In the side of an aluminium camera housing a rubber plug closes a 48 mm service hole, its 51 mm flange sunk flush with the surface, and this part covers the plug and keeps it from working out. Measured from the plug's centre, the flat side runs 100 mm forward, 104 mm back and 36 mm down, but a hood's edge lies 27 mm above; the wall is 4 mm thick and can be tapped. It comes off only when the whole head is taken down, works in dusty indoor air in full view, and 100 are needed each year.

The hood's edge limits the height. At 52 mm the lid stays 1 mm below it and still laps the 51 mm plug by 0.5 mm above and below.

It is flat 2 mm 5052 sheet, laser-cut, tumbled and powder coated to match the housing. It is 128 mm long with 20 mm corners, and set forward of the plug.

Two M3 screws on the centre line hold it, 83 mm ahead and 31 mm behind. The nearer one keeps 4 mm of wall between its thread and the plug's recess. The plug does the sealing, so the lid needs no gasket.

Paint can make a flat lid stick after years in place. A slot of 16 x 4 mm, clear of the plug, lets a blade in to lift it.

The model, in OpenSCAD:

```openscad
// Side lid. The plug's centre is at (-72, 0, 0), on the housing's flat side; -x points out of that side, -y forward and z up.

$fn = 96;

SHEET = 2;
CLEAR_3 = 3.4;  // ISO 273, medium
HEAD_X = 72;
LID_Y = -26;
LID_L = 128;
LID_H = 52;
LID_CORNER = 20;
LID_SLOT_AT = [-64, 11];
LID_SLOT = [16, 4];
LID_SCREWS = [for (s = [1, -1]) [LID_Y + s * (LID_L / 2 - 7), 0]];

module rectangle(size, corner) {
    offset(r = corner)
        square([size[0] - 2 * corner, size[1] - 2 * corner], center = true);
}

// An upright slot, with its overall length and width.
module slot(size) {
    hull()
        for (s = [1, -1])
            translate([0, s * (size[0] - size[1]) / 2])
                circle(d = size[1]);
}

module lid() {
    translate([-HEAD_X - SHEET, 0, 0])
        rotate([90, 0, 90])
            linear_extrude(SHEET)
                difference() {
                    translate([LID_Y, 0])
                        rectangle([LID_L, LID_H], LID_CORNER);
                    translate(LID_SLOT_AT)  // a blade lifts it off here
                        slot(LID_SLOT);
                    for (p = LID_SCREWS)
                        translate(p)
                            circle(d = CLEAR_3);
                }
}

lid();
```
